- Protects the front belly of an 8 kg survey drone that lands upright on grass, gravel and farm tracks.
- Datum: y forward from the wing's leading edge, z up from the ground.
- The belly is bead foam. Its lowest line is 17 mm up at y = 190, 7 at 140, 4 at 70, 5 at -10 and 11 at -70.
- The hull is 150 mm wide at y = 190 and 196 mm at y = -70, widest 100 mm up. Its lower half is a superellipse of exponent 2.6 to 2.9.
- A downward camera looks through a 64 mm opening centred at y = -131, which must stay clear.
- The nose may touch first in a gust.
- Quantity: 400 a year.

Bead foam scuffs on gravel, so the belly needs a tougher skin that costs little height. I use EVA foam, 4 mm thick measured vertically, which just fills the space between the lowest belly line and the ground.

It's a wear pad, not a spring. Touching down at 1 m/s, 8 kg brings 4 J, and stopping that within 2 mm would take 2 kN. The foam behind it has to give as well.

The belly curves both ways, so the pad is pressed to its shape and lies against it without being stretched. It runs from y = -55 to 217, which covers the rising chin where a nose-down landing touches. It's about 118 mm wide at most and narrows toward the nose with the hull. The rear edge stops 44 mm ahead of the camera opening. All corners are rounded, so that grass has no sharp corner to lift.

The model, in build123d:

```python
"""Front cushion."""

import math
from bisect import bisect
from functools import cache
from itertools import accumulate
from build123d import *

HULL = [
    (243, 22, 80, 124, 102, 2.1, 2.1), (241, 33, 68, 134, 102, 2.2, 2.2), (233, 49, 49, 150, 101, 2.3, 2.3),
    (218, 62, 32, 163, 100, 2.4, 2.5), (190, 75, 17, 175, 100, 2.5, 2.6), (140, 86, 7, 183, 100, 2.6, 2.8),
    (70, 93, 4, 187, 100, 2.8, 2.9), (-10, 97, 5, 186, 100, 3.0, 2.9), (-70, 98, 11, 185, 100, 3.0, 2.9),
    (-150, 98, 12, 183, 100, 2.9, 2.9), (-230, 98, 10, 181, 100, 2.7, 2.8), (-310, 95, 12, 177, 100, 2.6, 2.8),
    (-390, 86, 22, 172, 102, 2.5, 2.7), (-470, 71, 37, 167, 108, 2.5, 2.6), (-550, 56, 53, 162, 114, 2.5, 2.5),
    (-630, 42, 68, 158, 120, 2.5, 2.4), (-710, 32, 85, 153, 124, 2.4, 2.3), (-790, 23, 101, 149, 126, 2.3, 2.2),
    (-812, 19, 107, 146, 127, 2.1, 2.1), (-823, 12, 116, 140, 128, 2.0, 2.0), (-827, 4, 124, 132, 128, 2.0, 2.0)]
CUSHION_T = 4
FRONT_CUSHION = [(30, 217, 24), (61, 15, 300), (55, -55, 36)]


def at_z(z):
    return Plane.XY.offset(z)


def outline(corners, plane=Plane.XY):
    """A sketch through corners (a, b) or (a, b, radius)."""
    if sum(p[0] * q[1] - q[0] * p[1] for p, q in zip(corners, [*corners[1:], corners[0]])) < 0:
        corners = corners[::-1]
    spots, bends, edges = [Vector(c[0], c[1]) for c in corners], [], []
    for i, corner in enumerate(corners):
        here, radius = spots[i], corner[2] if len(corner) > 2 else 0
        back, on = (spots[i - 1] - here).normalized(), (spots[(i + 1) % len(spots)] - here).normalized()
        half = math.radians(back.get_angle(on)) / 2
        reach = radius / math.tan(half)
        bends.append((here + back * reach, radius and here + (back + on).normalized() * (radius / math.sin(half) - radius), here + on * reach))
    for (start, crown, end), following in zip(bends, [*bends[1:], bends[0]]):
        if isinstance(crown, Vector):
            edges.append(Edge.make_three_point_arc(start, crown, end))
        if (following[0] - end).length > 1e-6:
            edges.append(Edge.make_line(end, following[0]))
    return plane * Face(Wire(edges))


def both(half, grow=0):
    """The corners of an outline that is symmetric about its second axis, from one half; grow moves a plain one outward."""
    ends = {0: 1, len(half) - 1: -1} if half[0][1] > half[-1][1] else {0: -1, len(half) - 1: 1}
    half = [(c[0] + grow, c[1] + grow * ends.get(i, 0), *(r + grow for r in c[2:])) for i, c in enumerate(half)]
    return [*half, *((-c[0], *c[1:]) for c in reversed(half))]


def cut(*solids):
    add(list(solids), mode=Mode.SUBTRACT)


def eased(rows, count):
    """Rows at even steps, on curves that pass through the given ones and never overshoot them."""
    steps = [math.hypot(b[0] - a[0], max(abs(v - u) for u, v in zip(a[1:4], b[1:4]))) for a, b in zip(rows, rows[1:])]
    rates = [[(v - u) / h for u, v in zip(a, b)] for a, b, h in zip(rows, rows[1:], steps)]
    slopes = [rates[0], *([2 * p * q / (p + q) if p * q > 0 else 0 for p, q in zip(a, b)] for a, b in zip(rates, rates[1:])), rates[-1]]
    out = []
    for i in range(count):
        s, k = i * sum(steps) / (count - 1), 0
        while k < len(steps) - 1 and s > steps[k]:
            s, k = s - steps[k], k + 1
        t, h = s / steps[k], steps[k]
        out.append([(1 + 2 * t) * (1 - t) ** 2 * a + t * (1 - t) ** 2 * h * p + t * t * (3 - 2 * t) * b + t * t * (t - 1) * h * q
                    for a, b, p, q in zip(rows[k], rows[k + 1], slopes[k], slopes[k + 1])])
    return out


def hull_section(y, half, belly, crown, mid, above, below):
    edges, parts = [], 14
    for high, power, side in ((crown - mid, above, 1), (belly - mid, below, -1)):
        turns = [k * math.pi / 400 for k in range(401)]
        fine = [Vector(side * half * math.copysign(abs(math.cos(t)) ** (2 / power), math.cos(t)), y, mid + high * round(math.sin(t), 12) ** (2 / power)) for t in turns]
        run = [0, *accumulate((b - a).length for a, b in zip(fine, fine[1:]))]
        spots = [(bisect(run, s := run[-1] * k / parts) - 1, s) for k in range(1, parts)]
        points = [fine[0], *(fine[i] + (fine[i + 1] - fine[i]) * ((s - run[i]) / (run[i + 1] - run[i])) for i, s in spots), fine[-1]]
        ways = [Vector(0, 0, w * side * run[-1] / parts) for w in (1, -1)]
        edges.append(Edge.make_spline(points, ways, parameters=list(range(parts + 1)), scale=False))
    return Wire(edges)


@cache
def hull():
    return Solid.make_loft([hull_section(*row) for row in eased(HULL, 56)])


edge = FRONT_CUSHION

with BuildPart() as pad:
    add(Pos(0, 0, -CUSHION_T) * hull())
    extrude(outline(both(edge), at_z(-5)), 70, mode=Mode.INTERSECT)
    cut(hull())

result = pad.part
```
